- Job: the blade of a pair of hand snips that carries the main bolt. It cuts 1.2 mm galvanised steel, and the cutting force should stay even along the stroke.
- Datum: main bolt axis, jaw toward −x, z = 0 at the bearing face between the blades.
- Upper blade: lies above z = 0. Its straight edge runs along y = 10 in the plane z = 10, to x = −61. It opens by 14.8°.
- Main bolt: 8.92 mm ground shank down to z = −3.5, then M8 × 1 from −4.5 to −17.5. It must stand still here, go in 0.5 mm further as faces wear, and be locked by a 4 mm thin nut, 13 mm across flats.
- Tail bolt: 5.9 mm, at (61.6, −18.8), in a 9 mm channel centred on z = 0.
- Loads: 4.4 kN on the edge 25 mm from the bolt; 1.8 kN at the tail.
- Quantity: 20,000 a year.

An even cutting force needs an even crossing angle. Against a straight upper edge, a straight one here would lose all 14.8° of the swing. I crown the edge through (−60, 11), (−40, 14.7) and (−14.5, 16.3), which holds the angle between about 14° and 17°.

The blade is a 42CrMo4 forging, milled and ground, with the edge induction hardened. The jaw thickens from about 3 mm at the tip to 17 mm near the root, as the bending grows, and a 3 mm radius groove rounds that root. The cutting face leans 0.15° into the other blade.

The boss has a pilot bored to 8.95 mm, 5 mm deep, so the shank takes the shear and the thread does not. A pad brings the boss to 12 mm, which leaves 7 mm of thread. It is 16 mm across, enough for the nut's corners. The tail hub is 8.6 mm wide, to turn freely in its channel.

CAD program (CadQuery, mm):

```python
"""Lower blade."""

import cadquery as cq
import math

PIVOT_X = 30.5  # main bolt to handle pivot
SPLAY = 4  # each handle's web against the tool's axis
PIN = (33.5, 10)  # tail bolt, in the handle's frame: origin at the handle pivot, x along the web
TAIL_X = PIVOT_X + PIN[0] * math.cos(math.radians(SPLAY)) - PIN[1] * math.sin(math.radians(SPLAY))
TAIL_Y = PIN[0] * math.sin(math.radians(SPLAY)) + PIN[1] * math.cos(math.radians(SPLAY))
PIN_HOLE = 6
OFFSET = 28
BOSS_T, TAIL_T = 7, 7
CUT_Z = 10  # cutting plane, beside the plane of the bosses
SET, SET_X = 0.15, -25  # each cutting face leans this many degrees into the other from here on; the jaws are drawn unsprung, and press with 100 to 140 N
MAIN_HOLE = 9
PILOT_DEPTH, PAD_T, PAD_R = 5, 12, 8  # the lower boss takes the bolt's shank, then its thread, in a pad that is faced for the jam nut
DRAFT, PARTING, STOCK, EDGE_R = 6, 2, 1, 1.2  # forging
CRANK_OUT, CRANK_IN, CRANK_END = 16.5, 19, 24.5  # ramps from boss to tail
TAIL_R = 6.5  # tail ends
HUB_R, HUB_T = 5.8, 8.6  # each tail's hub is faced to turn in its channel with 0.4 of play
TAIL = [(14, -1, 10), (17.5, -11, 6), (33, -12.5, 30), (50, -TAIL_Y + TAIL_R - 2, 30), (TAIL_X + TAIL_R, -TAIL_Y + TAIL_R + 0.5, 6),
        (TAIL_X + TAIL_R, -TAIL_Y - TAIL_R, 6), (52.5, -TAIL_Y - TAIL_R + 0.3, 15), (44, -23, 20), (34, -25.3, 30), (11, -25.5, 6)]
LOWER_BOSS = [(-7, -12, 10), (-23, -4.5, 3), (-21, 11.5, 3), (-12, 13.3, 20), (2, 13.3, 15), (10.5, 10, 8)]
RECESS = ((26.5, -18.5), (42, -17), 5.5, 0.6)  # panel in both faces of a tail: from, to, width, depth
HEEL_X = -14.5
TIP_X = -60
LOWER_FACE_X = 18.5
RELIEF = 0.2
ROOT_R = 3  # a round groove, as deep as the relief, blends each jaw's root and lets the wheel run out
LOWER_JAW = [(-66, 11.5, 2.5), (-51, 3, 25), (-26, -0.5, 40), (-12, -8.5, 2), (-12, 19, 2), (-39, 18, 150)]
GUIDE = [(10, CUT_Z + STOCK), (2.5, 4.8), (-9, STOCK)]  # hollow face of the lower jaw, y and z
LAND = [(HEEL_X - 0.2, 10, 1.2), (HEEL_X - 0.2, -15, 0), (-7, -15, 0)]  # ahead of the lower bearing face the boss steps down
LAND_STEP = 0.6
LOWER_EDGE = [(TIP_X, 11), (-40, 14.7), (HEEL_X, 16.3)]  # crowned edge
LOWER_BEVEL, BEVEL_FOOT = 76, 2.5
CLAW = [(-62, 7, 11.8), (-46, 1.3, 14.9), (-30, -3.7, 16.8), (-14, -7.2, 17.6), (2, -9, 23), (18, -9, 31)]  # x, z of the back, y of the flank
CLAW_FLANK = 65
MAIN_THREAD = (8, 1)
MAIN_D = MAIN_HOLE - 0.08
PILOT_D = MAIN_D + 0.03  # the shank stands still in the lower blade, bored close so that the thread takes no shear


def rounded(workplane, corners, inset=0):
    """A closed outline with rounded corners on a workplane, set in by a distance."""
    points = [cq.Vector(x, y) for x, y, _ in corners]
    sides = list(zip(points, points[1:] + points[:1]))
    area = sum(a.cross(b).z for a, b in sides)
    normals = [(b - a).cross(cq.Vector(0, 0, area)).normalized() for a, b in sides]  # outward
    for i, point in enumerate(points):
        radius = corners[i][2]
        before, after = normals[i - 1], normals[i]
        mitre = (before + after) * (1 / (1 + before.dot(after)))
        bulge = math.copysign(radius, before.cross(after).z * area)  # negative in a hollow corner
        centre = point - mitre * bulge
        start = centre + before * (bulge - inset) if radius else point - mitre * inset
        workplane = (workplane.lineTo if i else workplane.moveTo)(start.x, start.y)
        if radius:
            middle = centre + (before + after).normalized() * (bulge - inset)
            workplane = workplane.threePointArc(middle, centre + after * (bulge - inset))
    return workplane.close()


def tapered(outline, z, height, draft=DRAFT):
    """A body that narrows by the draft from its outline at z, up or down."""
    foot = rounded(cq.Workplane(origin=(0, 0, z)), outline)
    end = rounded(cq.Workplane(origin=(0, 0, z + height)), outline, abs(height) * math.tan(math.radians(draft)))
    return cq.Workplane(obj=cq.Solid.makeLoft([foot.val(), end.val()], True))


def drafted(outline, parting, up, down):
    """A forged body that narrows both ways from its parting."""
    return tapered(outline, parting, up).union(tapered(outline, parting, -down))


def rim(part):
    """The edges between a forging's drafted walls and its faces that look up or down."""
    walls = part.faces().filter(lambda f: abs(f.normalAt().z) < 0.3).edges()
    faces = part.faces().filter(lambda f: abs(f.normalAt().z) > 0.3).edges().vals()
    return walls.filter(lambda e: any(e.isSame(other) for other in faces))


def shank(boss):
    """Boss and cranked tail as forged: main bolt at the origin, x along the tool's axis toward the tail, the outer face up."""
    crank = (
        rounded(cq.Workplane("XZ", origin=(0, 60, 0)),
                [(-40, BOSS_T, 0), (CRANK_OUT, BOSS_T, 2), (CRANK_END, TAIL_T / 2, 3), (80, TAIL_T / 2, 0),
                 (80, -TAIL_T / 2, 0), (CRANK_END, -TAIL_T / 2, 3), (CRANK_IN, -STOCK, 3), (-40, -STOCK, 0)])
        .extrude(120)
        .rotate((0, 0, 0), (0, 0, 1), -OFFSET)
    )
    part = drafted(boss + TAIL, PARTING, BOSS_T, BOSS_T).intersect(crank)
    part = rim(part).fillet(EDGE_R)

    (x1, y1), (x2, y2), width, depth = RECESS
    run, angle = math.hypot(x2 - x1, y2 - y1), math.degrees(math.atan2(y2 - y1, x2 - x1))
    foot = width - depth
    mouth = foot + 4 * depth * math.tan(math.radians(30))
    recess = (
        cq.Workplane(origin=((x1 + x2) / 2, (y1 + y2) / 2, TAIL_T / 2 - depth))
        .slot2D(run + foot, foot, angle)
        .workplane(offset=2 * depth)
        .slot2D(run + mouth, mouth, angle)
        .loft(ruled=True)
    )
    part = part.cut(recess).cut(recess.mirror("XY"))

    for way in (1, -1):
        height = HUB_T / 2 + STOCK - way * PARTING
        hub = cq.Solid.makeCone(HUB_R, HUB_R - height * math.tan(math.radians(DRAFT)), height,
                                cq.Vector(TAIL_X, -TAIL_Y, PARTING), cq.Vector(0, 0, way))
        part = part.union(cq.Workplane(obj=hub))
    return part


def tail_eye():
    """What is machined off a tail's hub: both faces and the bore."""
    cut = (
        cq.Workplane(origin=(TAIL_X, -TAIL_Y, -HUB_T / 2 - STOCK))
        .circle(PIN_HOLE / 2)
        .extrude(HUB_T + 2 * STOCK)
    )
    for way in (1, -1):
        cut = cut.union(cq.Workplane(origin=(TAIL_X, -TAIL_Y, way * HUB_T / 2)).circle(TAIL_R).extrude(way * 2 * STOCK))
    return cut


def lower_shank(part):
    """Turns a part from the shank's frame into the lower blade's."""
    return part.rotate((0, 0, 0), (1, 0, 0), 180).rotate((0, 0, 0), (0, 0, 1), -OFFSET)


LOWER_ROOT_X = HEEL_X + ROOT_R


def lower_forging():
    """The lower blade with its stock, before the jaw's back is sunk."""
    guide = (
        cq.Workplane("YZ")
        .moveTo(*GUIDE[0])
        .threePointArc(GUIDE[1], GUIDE[2])
        .lineTo(-20, STOCK)
        .lineTo(-20, 15)
        .lineTo(GUIDE[0][0], 15)
        .close()
        .extrude(-70)
    )
    # pad for the jam nut
    pad = (
        rounded(cq.Workplane("XZ"),
                [(0, -PAD_T - STOCK, 0), (PAD_R, -PAD_T - STOCK, EDGE_R), (PAD_R + 1, -BOSS_T, 2), (PAD_R + 3, -BOSS_T, 0), (0, -PARTING, 0)])
        .revolve(360, (0, 0, 0), (0, 1, 0))
    )
    return (
        drafted(LOWER_JAW, -PARTING, PARTING + CUT_Z + STOCK, BOSS_T - PARTING)
        .cut(guide)
        .union(lower_shank(shank(LOWER_BOSS)))
        .cut(tapered(LAND, -LAND_STEP, BOSS_T, -DRAFT))
        .union(pad)
    )


def lower_hollow():
    """The room behind the lower jaw, where the cut strip curls away."""
    top = CUT_Z - STOCK / 2
    sections = [
        rounded(cq.Workplane("YZ", origin=(x, 0, 0)),
                [(-30, z, 0), (y - (top - z) / math.tan(math.radians(CLAW_FLANK)), z, 3), (y, top, 0), (40, top, 0), (40, -15, 0), (-30, -15, 0)]).val()
        for x, z, y in CLAW
    ]
    room = cq.Workplane(obj=cq.Solid.makeLoft(sections))
    return room.cut(cq.Workplane().cylinder(40, PAD_R + 3.5))


LOWER_ARC = cq.Edge.makeThreePointArc(*[cq.Vector(x, y, 0) for x, y in LOWER_EDGE])
ARC_CENTER = LOWER_ARC.arcCenter()
BEVEL_FROM, BEVEL_ARC = math.degrees(math.acos((HEEL_X + 1 - ARC_CENTER.x) / LOWER_ARC.radius())), 15

r, run = LOWER_ARC.radius(), 1 / math.tan(math.radians(LOWER_BEVEL))
bevel = (
    cq.Workplane("XZ")
    .polyline([(r + 2 * run, CUT_Z + 2), (r - (CUT_Z - BEVEL_FOOT) * run, BEVEL_FOOT), (r + 8, BEVEL_FOOT), (r + 8, CUT_Z + 2)])
    .close()
    .revolve(BEVEL_ARC, (0, 0, 0), (0, 1, 0))
    .rotate((0, 0, 0), (0, 0, 1), BEVEL_FROM)
    .translate(ARC_CENTER)
)

root = (
    cq.Workplane("XZ", origin=(LOWER_ROOT_X, 25, CUT_Z - RELIEF))
    .slot2D(2 * CUT_Z, 2 * ROOT_R, 90)
    .extrude(45)
)

bearing_face = (
    cq.Workplane(origin=(LOWER_ROOT_X, 0, 0))
    .box(LOWER_FACE_X - LOWER_ROOT_X, 60, 15, centered=(False, True, False))
)

cutting_face = (
    cq.Workplane()
    .box(140, 60, 5, centered=(True, True, False))
    .rotate((0, 0, 0), (0, 1, 0), SET)
    .translate((SET_X, 0, CUT_Z))
)

pad_face = cq.Workplane(origin=(0, 0, -PAD_T)).circle(2 * PAD_R).extrude(-2 * STOCK)

blade = (
    lower_forging()
    .cut(lower_hollow())
    .cut(root)
    .cut(bearing_face)
    .cut(cutting_face)
    .cut(bevel)
    .cut(pad_face)
    .pushPoints([(0, 0)])
    .cboreHole(MAIN_THREAD[0], PILOT_D, PILOT_DEPTH)
    .cut(lower_shank(tail_eye()))
)

result = blade
```
